On a small gantry router the cutter's carriage rolls along two parallel guides on top of a truss. This is one of them. Positions count from its middle.

- It carries open ball bushings for a 12 mm shaft, whose 80° opening faces down.
- Nine saddles support it from below at a pitch of 96 mm, the fifth at the middle. An M3 screw comes up through each, and its tip reaches 1 mm past the guide's axis. Eight more saddles, without screws, support it midway between these.
- Both ends lie in sockets of 12.3 mm bore and 34 mm depth, in two arms whose inner faces are 857 mm apart. That distance can come out up to 3 mm short.
- Three M3 set screws press on each end, 6.5, 18 and 29.5 mm inside the arm's face.
- A bushing loads it with up to 75 N.
- Dusty room, 15 to 30 °C. 40 a year.

Balls roll directly on this part, so it has to be hard and round. Bought hardened and ground 12 mm shafting gives both, and only needs cutting, chamfering and tapping.

The sockets' floors are 925 mm apart. I cut the rod to 921 mm, which leaves 2 mm at each end, so it still fits if the arms stand 3 mm closer. It reaches 32 mm into each arm, past the last set screw. The ends have 0.5 mm chamfers.

Nine M3 holes face the saddles that have screws. A tap can't cut the hard case, so each hole is first opened to 3.4 mm for a depth of 1.3 mm, and the thread runs in the soft core to 7 mm. The screw enters all 7 mm and so holds on 5.7 mm of thread. The drill goes 1.5 mm deeper, so the tip stays clear of the bottom. The holes face down into the bushings' opening, where no ball runs.

The model, in FreeCAD:

```python
"""Top rod. It runs along z from one end at z = 0, so its middle is at z = 460.5. Its holes face +x, which is down on the truss."""

import FreeCAD as App
import Part
from FreeCAD import Vector

CLEAR_M3 = 3.4
LEAD_IN = 0.5
LM12 = (12, 21, 30)
BAYS = 9
BAY = 96
BAR = 7
JOINT_XS = [(k - BAYS / 2) * BAY for k in range(BAYS + 1)]
BAY_XS = [x + BAY / 2 for x in JOINT_XS[:-1]]
ARM_X = JOINT_XS[-1] - BAR / 2
X_SOCKET = 34
ROD_END_PLAY = 2
X_ROD_L = 2 * (ARM_X + X_SOCKET - ROD_END_PLAY)
TOP_TAP = 7
TAP_RUN_OUT = 1.5
CASE_DEPTH = 1.3  # the rods' hard case, which each tapped hole is counterbored through
X = Vector(1, 0, 0)
Z = Vector(0, 0, 1)


def holes(shape, d, depth, along, *points):
    for p in points:
        shape = shape.cut(Part.makeCylinder(d / 2, depth, p, along))
    return shape


def rod_taps(d, length):
    """The mouths of an X rod's M3 holes, one in the middle of each bay"""
    return [Vector(d / 2, 0, length / 2 + x) for x in BAY_XS]


def rod(d, length, tapped=0):
    shaft = Part.makeCylinder(d / 2, length)
    ends = [e for e in shaft.Edges if isinstance(e.Curve, Part.Circle)]
    shaft = shaft.makeChamfer(LEAD_IN, ends)
    # Half a turn puts the seam on -x, clear of the holes
    shaft = shaft.rotated(Vector(0, 0, 0), Z, 180)
    if tapped:
        shaft = holes(shaft, CLEAR_M3, CASE_DEPTH, -X, *rod_taps(d, length))
        shaft = holes(shaft, 3, tapped, -X, *rod_taps(d, length))
        shaft = holes(shaft, 2.5, tapped + TAP_RUN_OUT, -X, *rod_taps(d, length))
    return shaft.removeSplitter()


result = rod(LM12[0], X_ROD_L, TOP_TAP)
Part.show(result)
```
